This part carries the rear bearing and the electronics behind an 80 mm joint's motor. From its front face, positive forwards, the bearing is 19 by 6 from 2.5 to 8.5 ahead of a 1.6 mm wave washer, inside a 36 mm rotor cup, and its seat must run within 0.02 mm of the fit in the housing's bore, 67.06 by 2.3 mm; seven M2.5 screws with 4.5 by 2.5 heads sit on 72.5 mm from 45 degrees, and a 2.5 mm dowel at radius 37, 225 degrees. At −6.5 a cover enters with a 65.94 by 1.5 spigot and four M2.5 on 74 mm from 0 degrees, a shield lies at −1.2 under four M2.5 studs on 53 mm from 45 degrees, a plug 7.1 by 19.8 passes at x 25, y −1.3, capacitors reach 0 over x 13.5 to 20.1, y ±14.4, and an 8 mm magnet carrier turns inside; 1,500 a year.

The bearing's run-out governs, so the spigot and the bearing seat are turned in one chucking from 6061-T6 bar. The spigot is 67.05 mm, which leaves 0.01 mm in the housing. The seat is 19.01 mm, so the outer ring can slide under its washer. Its boss is 23 mm across, with a 2 mm wall, and fits well inside the rotor cup.

The back is hollowed to 66 mm, 5.3 mm deep. This sets the shield's face, takes the cover's spigot and leaves a 3.2 mm web, enough for the studs' threads. A milled pocket 1.8 mm deep gives the capacitors about half a millimetre, with 1.4 mm of web left. The plug gets a window of 8.6 by 21.4 mm.

The seven screw heads sink into counterbores 2.7 mm deep, so the cover lies flat. A 14 mm hole lets the magnet carrier turn freely.

The part in CadQuery (millimetres):

```python
"""Bearing plate. The intermediate ring; z = 0 is the face that lies on the housing."""

from math import cos, radians, sin
import cadquery as cq

BODY_D = 80
HOUSING_L = 24.5
PLATE_L = 6.5
EDGE, LEAD_IN, BREAK = 0.3, 0.5, 0.2  # chamfers: outside edges and spigots, seats, small edges
REGISTER_PLAY = 0.01
GLUE_GAP = 0.06  # on the diameter of a bonded seat
M25 = 2.5
M25_CLEAR = 2.7
PLATE_PCD, PLATE_SCREWS, PLATE_SCREW_TURN = 72.5, 7, 45
COVER_PCD, COVER_SCREWS = 74, 4
PLATE_CBORE_D, PLATE_CBORE_H = 4.8, 2.7
DOWEL_R = 37
DOWEL_TURN = 225
DOWEL_SLIP_D = 2.6
REAR_OD = 19
REAR_W = 6
REAR_AT = -22
REAR_BOSS_D, REAR_LIP_D, WAVE_GAP = 23, 14, 1.6
STATOR_D = 67
STATOR_SEAT_D = STATOR_D + GLUE_GAP
PLATE_SPIGOT_H, PLATE_POCKET_D, PLATE_POCKET_H = 2, 66, 5.3
PLUG_WINDOW, PLUG_WINDOW_R = (8.6, 21.4), 2.1
CAN_POCKET_AT, CAN_POCKET, CAN_POCKET_H = (18, 0), (10, 30), 1.8  # for the tops of the bulk capacitors
PLATE_SPIGOT_D = STATOR_SEAT_D - REGISTER_PLAY  # H6/js6, finish-turned, and masked when the plate is anodised; the screws draw a tight one home
BOARD_PCD = 53
BOARD_SCREWS = 4
BOARD_SCREW_TURN = 45
PHASE_PITCH = 2.54
PHASE_X = 25
PHASE_AT = (PHASE_X, -PHASE_PITCH / 2)


def polar(r, angle):
    return r * cos(radians(angle)), r * sin(radians(angle))


def spaced(count, first=0):
    """Angles evenly spaced round the axis."""
    return [first + k * 360 / count for k in range(count)]


def chamfered(corners):
    """Corners (diameter, z) or (diameter, z, chamfer) of a closed half section, as points (radius, z)."""
    at, points = [cq.Vector(c[0] / 2, c[1]) for c in corners], []
    for k, corner in enumerate(corners):
        if len(corner) == 2:
            points.append(at[k])
        else:
            points += [at[k] + (beside - at[k]).normalized() * corner[2] for beside in (at[k - 1], at[(k + 1) % len(at)])]
    return [(p.x, p.y) for p in points]


def section(*corners):
    """The wire of a half section, to be revolved about z."""
    return cq.Workplane("XZ").polyline(chamfered(corners)).close()


PLATE_ANGLES = spaced(PLATE_SCREWS, PLATE_SCREW_TURN)
COVER_ANGLES = spaced(COVER_SCREWS)
BOARD_ANGLES = spaced(BOARD_SCREWS, BOARD_SCREW_TURN)


def circle_of(pcd, angles):
    return [polar(pcd / 2, angle) for angle in angles]


PLATE_WEB_BACK = PLATE_POCKET_H - PLATE_L
PLATE_BOSS_END = REAR_AT + REAR_W + HOUSING_L
PLATE_SEAT_FLOOR = REAR_AT - WAVE_GAP + HOUSING_L
PLATE_SEAT_D = REAR_OD + REGISTER_PLAY

plate = section(
    (PLATE_POCKET_D, -PLATE_L, EDGE), (BODY_D, -PLATE_L, BREAK), (BODY_D, 0, BREAK),
    (PLATE_SPIGOT_D, 0), (PLATE_SPIGOT_D, PLATE_SPIGOT_H, EDGE),
    (REAR_BOSS_D, PLATE_SPIGOT_H), (REAR_BOSS_D, PLATE_BOSS_END, EDGE),
    (PLATE_SEAT_D, PLATE_BOSS_END, LEAD_IN), (PLATE_SEAT_D, PLATE_SEAT_FLOOR), (REAR_LIP_D, PLATE_SEAT_FLOOR),
    (REAR_LIP_D, PLATE_WEB_BACK), (PLATE_POCKET_D, PLATE_WEB_BACK),
).revolve(360, (0, 0, 0), (0, 1, 0))

plate = (
    plate.copyWorkplane(cq.Workplane("XY", origin=(0, 0, PLATE_BOSS_END)))
    .pushPoints(circle_of(PLATE_PCD, PLATE_ANGLES)).hole(M25_CLEAR)
    .pushPoints([polar(DOWEL_R, DOWEL_TURN)]).hole(DOWEL_SLIP_D)
    .pushPoints(circle_of(COVER_PCD, COVER_ANGLES) + circle_of(BOARD_PCD, BOARD_ANGLES)).hole(M25)
)
screw_heads = (
    cq.Workplane("XY", origin=(0, 0, -PLATE_L))
    .pushPoints(circle_of(PLATE_PCD, PLATE_ANGLES))
    .circle(PLATE_CBORE_D / 2)
    .extrude(PLATE_CBORE_H)
)
# the motor's plug stands in this window
plug_window = (
    cq.Workplane("XY", origin=(*PHASE_AT, 0))
    .rect(*PLUG_WINDOW)
    .extrude(PLATE_L, both=True)
    .edges("|Z").fillet(PLUG_WINDOW_R)
)
can_pocket = (
    cq.Workplane("XY", origin=(*CAN_POCKET_AT, PLATE_WEB_BACK))
    .rect(*CAN_POCKET)
    .extrude(CAN_POCKET_H)
    .edges("|Z").fillet(PLUG_WINDOW_R)
)

result = plate.cut(screw_heads).cut(plug_window).cut(can_pocket)
```
